- Fixes one arm of a foot pedal to the cross tube on which the pedal turns; there is one at each side. 1,200 a year.
- Datum: the inner face of the pedal arm, measured outward.
- Pedal arm: 5 mm steel plate, from 0 to 5 mm, with a 28.2 mm hole for the hub, to be welded on.
- Latch: turns on the same tube, separately from the pedal. Its hub ends 0.5 mm inside the datum, and its plate 1 mm inside.
- Cross tube: 22 mm outside. It turns with the pedal and has a 5.5 mm cross hole at 19 mm.
- Column side plate: its inner face is at 41 mm and stands still.
- The tube is pushed in from the side after the pedal is in place, and must come out again for repair.
- Load: a foot pushes with 40 N, 83 mm from the tube's axis, through 14 degrees.
- Dust and damp.

The tube has to come out, so the hub can't be welded to it. An M5 bolt goes through both, in a 5.5 mm cross hole 19 mm from the inner end, well clear of the arm's weld. If one hub took the whole push, 40 N × 0.083 m = 3.3 N m would put about 150 N on each side of the bolt, which is little.

The hub is turned from mild steel tube, 28 mm outside. Its bore of 22.25 mm lets the cross tube slide through after plating. It sits in the arm's hole, flush with the inner face, and is welded on the outer face only, since a bead inside would rub on the latch. At 40.5 mm it reaches from there almost to the side plate, so it also keeps the pedal in the middle of the column, with 0.5 mm left to turn freely. The long bore holds the arm square. Zinc follows the welding.

CAD program (build123d, mm):

```python
"""Pedal hub."""

import functools
import math
from build123d import *

COLUMN_Y = 72
COLUMN_T = 2
CHEEK_T = 3
CHEEK_Y = COLUMN_Y - COLUMN_T - CHEEK_T
TUBE_D = 22
PEDAL_ARM_Y = 26
CATCH_BOLT_Y = 45
CLEARANCE = {3: 3.4, 4: 4.5, 5: 5.5, 6: 6.6, 8: 9, 10: 11, 12: 13}


def outline(*corners):
    """A face through corners (x, y), or (x, y, radius) where one is rounded."""
    points, ends, arcs = [Vector(*c[:2]) for c in corners], [], []
    for k, corner in enumerate(corners):
        here, radius = points[k], corner[2] if len(corner) > 2 else 0
        back, on = (points[k - 1] - here).normalized(), (points[(k + 1) % len(points)] - here).normalized()
        half = math.radians(back.get_angle(on)) / 2
        reach = radius / math.tan(half) if radius else 0
        ends.append((here + back * reach, here + on * reach))
        arcs.append(radius and Edge.make_three_point_arc(ends[k][0], here + (back + on).normalized() * (radius / math.sin(half) - radius), ends[k][1]))
    edges = []
    for k, arc in enumerate(arcs):
        if (ends[k][0] - ends[k - 1][1]).length > 1e-6:
            edges.append(Edge.make_line(ends[k - 1][1], ends[k][0]))
        if arc:
            edges.append(arc)
    face = Face(Wire(edges))
    return face if face.normal_at().Z > 0 else -face


def stepped(*steps, start=0, edge=0.5):
    """The half section of a shaft along z from its steps (diameter, length), with a lead-in on every shoulder."""
    radii, z, points = [0, *(d / 2 for d, _ in steps), 0], start, [(0, start)]
    for k, (d, length) in enumerate(steps, 1):
        low, high = (min(edge, max(d / 2 - radii[k + way], 0) / 3, length / 3) for way in (-1, 1))
        points += [(d / 2 - low, z), (d / 2, z + low)] if low else [(d / 2, z)]
        z += length
        points += [(d / 2, z - high), (d / 2 - high, z)] if high else [(d / 2, z)]
    return Plane.XZ * outline(*points, (0, z))


def half_section(*corners):
    return Plane.XZ * outline(*corners)


class Turned(BasePartObject):
    """A solid of revolution about z through corners (r, z)."""

    def __init__(self, *corners, mode=Mode.ADD):
        super().__init__(Solid.revolve(half_section(*corners), 360, Axis.Z), mode=mode)


class Through(Cylinder):
    """A hole through everything along z."""

    def __init__(self, diameter):
        super().__init__(diameter / 2, 2000, mode=Mode.SUBTRACT)


def facing(origin, way):
    return Plane(origin, z_dir=way)


def ring(outside, bore, length, edge=0):
    with BuildPart() as part:
        revolve(stepped((outside, length), edge=edge), Axis.Z)
        Through(bore)
    return part.part


CATCH_HUB_D = 28
PEDAL_HUB_L = CHEEK_Y - 0.5 - PEDAL_ARM_Y


def hexagon(flats, height):
    with BuildPart() as part:
        with BuildSketch():
            RegularPolygon(flats / 2, 6, major_radius=False)
        extrude(amount=height)
        edge = min(0.06 * flats, height / 4)
        Turned((0, 0), (flats / 2, 0), (0.58 * flats, edge), (0.58 * flats, height - edge), (flats / 2, height), (0, height), mode=Mode.INTERSECT)
    return part.part


def dowel(diameter, length):
    with BuildPart() as part:
        revolve(stepped((diameter, length)), Axis.Z)
    return part.part


def parallel_key(width, height, length):
    with BuildPart() as key:
        with BuildSketch(Plane.ZY):
            SlotOverall(length, width)
        extrude(amount=-height)
    return key.part


def open_ring(outside, bore, thickness, gap):
    with BuildPart() as clip:
        add(ring(outside, bore, thickness))
        Box(outside, gap, thickness, align=(Align.MIN, Align.CENTER, Align.MIN), mode=Mode.SUBTRACT)
    return clip.part


ring, dowel, open_ring, parallel_key, hexagon = map(functools.cache, (ring, dowel, open_ring, parallel_key, hexagon))

with BuildPart() as hub:
    add(ring(CATCH_HUB_D, TUBE_D + 0.25, PEDAL_HUB_L))
    with Locations(facing((0, 0, CATCH_BOLT_Y - PEDAL_ARM_Y), (1, 0, 0))):
        Through(CLEARANCE[5])

result = hub.part
```
